Two bearings sit on one fixed steel axle in a robot's shoulder, and something must hold their inner rings apart.

- The axle is 14.99 mm in diameter.
- The facing sides of the inner rings are 21 mm apart. This distance sets the position of a gear and of the arm's side plate, so both ends must be square.
- The inner rings are at least 19.8 mm across at their faces. Beyond that lie the seals, which turn and must not be touched.
- An M6 screw in the axle's end draws the stack together with up to 6 kN.
- Nothing turns against the part. It is dry and out of sight.
- 80 pieces a year.

This is a tube in pure compression, so it is turned from 6061-T6 bar and both ends are faced to 21 mm.

The bore is 15.2 mm. It slides over the axle with 0.2 mm of play, since the rings and not the spacer are located by the axle.

The outside is 19 mm, which lies 0.4 mm inside the edge of the inner rings when centred. The play lets the spacer sit 0.1 mm off centre, so at least 0.3 mm is left all round and it stays clear of the seals. Going smaller would only waste bearing area.

Chamfers of 0.4 mm inside and out leave an end face from 16.0 to 18.2 mm, or 59 mm². At 6 kN that is about 100 MPa, well below the roughly 275 MPa at which this alloy yields. Steel would add weight for no gain.

The model, in build123d:

```python
"""Shoulder spacer."""

from build123d import *

SHOULDER_SPACER = ((19, 7, 28),), ((15.2, 7, 28),)
PITCH = {3: 0.5, 4: 0.7, 5: 0.8, 6: 1, 8: 1.25}
LEAD_IN = 0.4


def cross_hole(at, along, diameter, depth):
    add(Solid.make_cylinder(diameter / 2, depth, Plane(at, z_dir=along)), mode=Mode.SUBTRACT)


def blind_thread(at, along, size, depth):
    cross_hole(at, along, size, depth)
    cross_hole(at, along, size - PITCH[size], depth + 3 * PITCH[size])


def outline(points, radius=0, mode=Mode.ADD):
    """A polygon with rounded corners in the sketch that is being built."""
    face = Face(Wire.make_polygon(points))
    face = face if face.normal_at().Z > 0 else Face(Wire.make_polygon(points[::-1]))
    add(face.fillet_2d(radius, face.vertices()) if radius else face, mode=mode)


def stepped(steps, inside=False):
    """Radius and z along a row of steps, with a lead-in chamfer on each outer corner."""
    points, sign = [], -1 if inside else 1
    for k, (diameter, z0, z1) in enumerate(steps):
        for z, way, other in ((z0, 1, k - 1), (z1, -1, k + 1)):
            proud = not 0 <= other < len(steps) or sign * (diameter - steps[other][0]) > 1.5
            corner = [(diameter / 2 - sign * LEAD_IN, z), (diameter / 2, z + way * LEAD_IN)][::way]
            points += corner if proud and z1 - z0 > 1.5 else [(diameter / 2, z)]
    return points


def turned(outside, inside, end_threads=(0, 0)):
    z0, z1 = outside[0][1], outside[-1][2]
    with BuildPart() as part:
        with BuildSketch(Plane.XZ):
            outline(stepped(outside) + (stepped(inside, True)[::-1] or [(0, z1), (0, z0)]))
        revolve(axis=Axis.Z)
        for z, way, size in zip((z0, z1), (1, -1), end_threads):
            if size:
                blind_thread((0, 0, z), (0, 0, way), size, end_depth(size, z1 - z0))
    return part.part


def end_depth(size, length):
    return 2 * size + 2 if length > 40 else 2 * size + 0.5


result = turned(*SHOULDER_SPACER)
```
